An actuator's output shaft needs an extension at its rear to carry switch cams. It turns with the output through 90° and must have no play against it.

Zero is the output shaft's rear end, which has an 8 mm hole, 12 mm deep, in a 17 mm diameter. A ball bearing goes on that diameter once the extension is in, from 12 to 2 mm in front of the end, and its seat must then measure 17.01 mm. From 3 mm to 36.8 mm comes a stack of four cams, a sensor wheel and six washers, all with 8.1 mm bores. The washers have 1.96 mm wide tabs and must not turn on the shaft; the cams must turn when set by hand. Two disc springs and an M8 × 1 lock nut, 10.3 mm high together, clamp the stack with 150 N. A bush of 6 mm bore steadies the far end between 48 and 52 mm.

Setting one cam takes about 0.3 N m. The space is dry. Annual quantity: 3,000.

No play means no coupling. The front 11 mm is 8.03 mm over its zinc and pressed into the output shaft's hole, where it holds far more than the 0.3 N m of cam setting. But the press widens the bearing seat around it by 0.03 × 8 / 17 = 0.014 mm, so a seat ground to 17.01 mm ends at 17.024 mm, too tight for the bearing. Grinding it smaller beforehand is not enough: a reamed hole's tolerance of 0.015 mm alone moves the seat by 0.007 mm, and the bearing's m5 fit allows 0.008 mm in all. The output shaft's designer is therefore asked to leave the seat at 17.2 mm, and to have it ground to 17.01 mm and measured after the press, with the shaft held in a collet. That leaves 0.2 mm to grind off, and nothing on the cam shaft is wider than 14 mm, so the grinding wheel passes clear of it.

A collar, 14 mm across and 3 mm long, stops the press stroke and gives the stack its square seat. Behind it the shaft is 8 mm, with M8 × 1 thread from 36 to 47.5 mm. The thread starts under the last washer, so the nut can always clamp.

One keyway, 2 mm wide and 0.95 mm deep, runs from the collar through the thread. Every washer tab engages it, while the cams have plain bores and stay free to be set. The end journal is 5.95 mm, 0.05 mm under the bush.

Loads are small and the piece is all diameters and thread, so it is turned from free-cutting steel 11SMnPb30. The keyway is milled, then the shaft is zinc plated. About 5 µm of zinc adds 0.01 mm to each diameter, so the press end is turned to 8.02 mm and the end journal to 5.94 mm.

The part in CadQuery (millimetres):

```python
"""Cam shaft, along z towards its far end.

The output shaft's rear end, the brief's zero, is at z = 64. Names that end in _Y are places along z.
"""

import cadquery as cq

PRESS = 0.03
SHAFT_BACK_Y, SHAFT_BORE_L = 64, 12
FRAME_Y = 68
FRAME_T = 3
POST_L = 45
TOP_Y = FRAME_Y + POST_L
CAM_BUSH, CAM_SHAFT_D, CAM_COLLAR_D, CAM_Y, CAM_KEYWAY = (6, 8, 4, 12, 1), 8, 14, 67, (2, 0.95)
EDGE = 0.3


def length(d, start, end, chamfered):
    """A length of the shaft from start to end, with the selected end edges chamfered."""
    body = cq.Workplane("XY", origin=(0, 0, start)).circle(d / 2).extrude(end - start)
    return body.faces(chamfered).edges().chamfer(EDGE)


CAM_SHAFT_Y = SHAFT_BACK_Y - SHAFT_BORE_L + 1  # the front end, 1 mm short of the hole's full depth
CAM_THREAD_END_Y = TOP_Y - CAM_BUSH[4] - 0.5

width, depth = CAM_KEYWAY
keyway = (
    cq.Workplane("YZ", origin=(CAM_SHAFT_D / 2 - depth, 0, 0))
    .center(0, (CAM_Y + TOP_Y) / 2)
    .slot2D(TOP_Y - CAM_Y + width, width, 90)
    .extrude(CAM_COLLAR_D)
)

shaft = (
    length(CAM_SHAFT_D + PRESS, CAM_SHAFT_Y, SHAFT_BACK_Y, "<Z")
    .union(length(CAM_COLLAR_D, SHAFT_BACK_Y, CAM_Y, "<Z or >Z"))
    .union(length(CAM_SHAFT_D, CAM_Y, CAM_THREAD_END_Y, ">Z"))
    .union(length(CAM_BUSH[0] - 0.05, CAM_THREAD_END_Y, TOP_Y + FRAME_T + 1, ">Z"))
    .cut(keyway)
)

result = shaft
```
